This axle takes a sewer crawler's motor torque from a bevel wheel and passes it to a spur gear and a small road wheel. Distances run outward from the inner bearing's outer face. The bearings have 12 mm bores and lie at −5 to 0 and 8 to 13; the axle needs 0.2 mm of end play between them. The bevel wheel (bore 10) lies at −15 to −6 and must not creep inward, the gear (bore 14) at 0.5 to 7.5, a 12 mm lip seal at 15 to 19, and the wheel hub (bore 10) at 20.5 to 35, clamped from outside by a washer and an M4 screw. All three hubs have keyways 3 mm wide. The motors' centre line passes at −19.5 and must stay clear. Peak torque is 6 N m, and the outer end runs in sewage. We need 300 a year.

The outer end stands in sewage and a seal runs on it, so I turn the axle from stainless 316 and grind the seats and the seal's track.

The diameters step down both ways from a 14 mm gear seat, so every part goes on from its own end. That seat is 7.8 mm long between bearings 8 mm apart, which gives the 0.2 mm of play. The gear is a press fit with a key; the bevel wheel and hub have longer 8 mm keys, because no press fit helps them.

At 6 N m the key pushes with 1,200 N at a 5 mm radius. On a seat wall of 1.56 × 5 mm that is about 155 MPa.

A circlip groove at −16.1 to −15 holds the bevel wheel to its shoulder, so it cannot creep inward. The outer end stops at 34.5, 0.5 mm inside the hub's face, so the washer clamps the hub and not the axle.

The part in CadQuery (millimetres):

```python
"""Middle axle."""

import cadquery as cq

PRESS = 0.02
END_PLAY = 0.2  # of an axle between its bearings
LEAD_IN = 0.4
CHAMFER = 0.3
PITCH = {1.6: 0.35, 2: 0.4, 2.5: 0.45, 3: 0.5, 4: 0.7, 5: 0.8, 6: 1, 8: 1, 20: 1, 24: 1.5, 26: 1, 27: 1.5}
KEY_W = 3
KEY_L = 6
KEY_SHAFT = 1.8
LONG_KEY_L = 8  # where no press fit helps
MID_Y = 49
MID_W = 17
HULL_Y = 39
GEAR_FLOOR = 31
COVER_Y = HULL_Y
DRUM_Y = 48
GEAR_W = 7
JOURNAL_D, SEAT_D, END_D = 12, 14, 10
CLIP_GROOVE = 1.1
CLIP_D = 9.6  # DIN 471's groove for a 10 mm shaft
BEVEL_IN, BEVEL_OUT, AXLE_IN = 16, 25, 13.5
CASE_BACK = 3
DROP_GEAR_Y = DRUM_Y + CASE_BACK + 0.5


def keyseat(d, z, length=KEY_L, width=KEY_W, depth=KEY_SHAFT):
    return cq.Workplane("YZ", origin=(d / 2 - depth, 0, z)).slot2D(length, width, 90).extrude(width)


inner, clip, bevel, step, end = (y - GEAR_FLOOR for y in (AXLE_IN, BEVEL_IN, BEVEL_OUT, DROP_GEAR_Y, MID_Y + MID_W - 0.5))
length = COVER_Y - GEAR_FLOOR - END_PLAY  # from one bearing's shoulder to the other's; the origin is the inner one
r = (END_D - PRESS) / 2
journal = JOURNAL_D / 2
seat = (SEAT_D + PRESS) / 2

axle = (
    cq.Workplane("XZ")
    .polyline([
        (0, inner),
        (r - CHAMFER, inner),
        (r, inner + CHAMFER),
        (r, clip - CLIP_GROOVE),
        (CLIP_D / 2, clip - CLIP_GROOVE),
        (CLIP_D / 2, clip),
        (r, clip),
        (r, bevel),
        (journal - CHAMFER, bevel),
        (journal, bevel + CHAMFER),
        (journal, 0),
        (seat - CHAMFER, 0),
        (seat, CHAMFER),
        (seat, length - CHAMFER),
        (seat - CHAMFER, length),
        (journal, length),
        (journal, step - CHAMFER),
        (journal - CHAMFER, step),
        (r, step),
        (r, end - LEAD_IN),
        (r - LEAD_IN, end),
        (0, end),
    ])
    .close()
    .revolve(360, (0, 0, 0), (0, 1, 0))
    .cut(keyseat(END_D, (clip + bevel) / 2, LONG_KEY_L))
    .cut(keyseat(SEAT_D, (GEAR_W + 1) / 2))
    .cut(keyseat(END_D, (step + end) / 2, LONG_KEY_L))
)

# A blind thread, and the tap drill's hole beyond it.
m, depth = 4, 10
axle = axle.faces(">Z").workplane(origin=(0, 0, end)).hole(m, depth)
axle = axle.faces(">Z").workplane(origin=(0, 0, end)).hole(m - PITCH[m], depth + 2 * PITCH[m])

result = axle
```
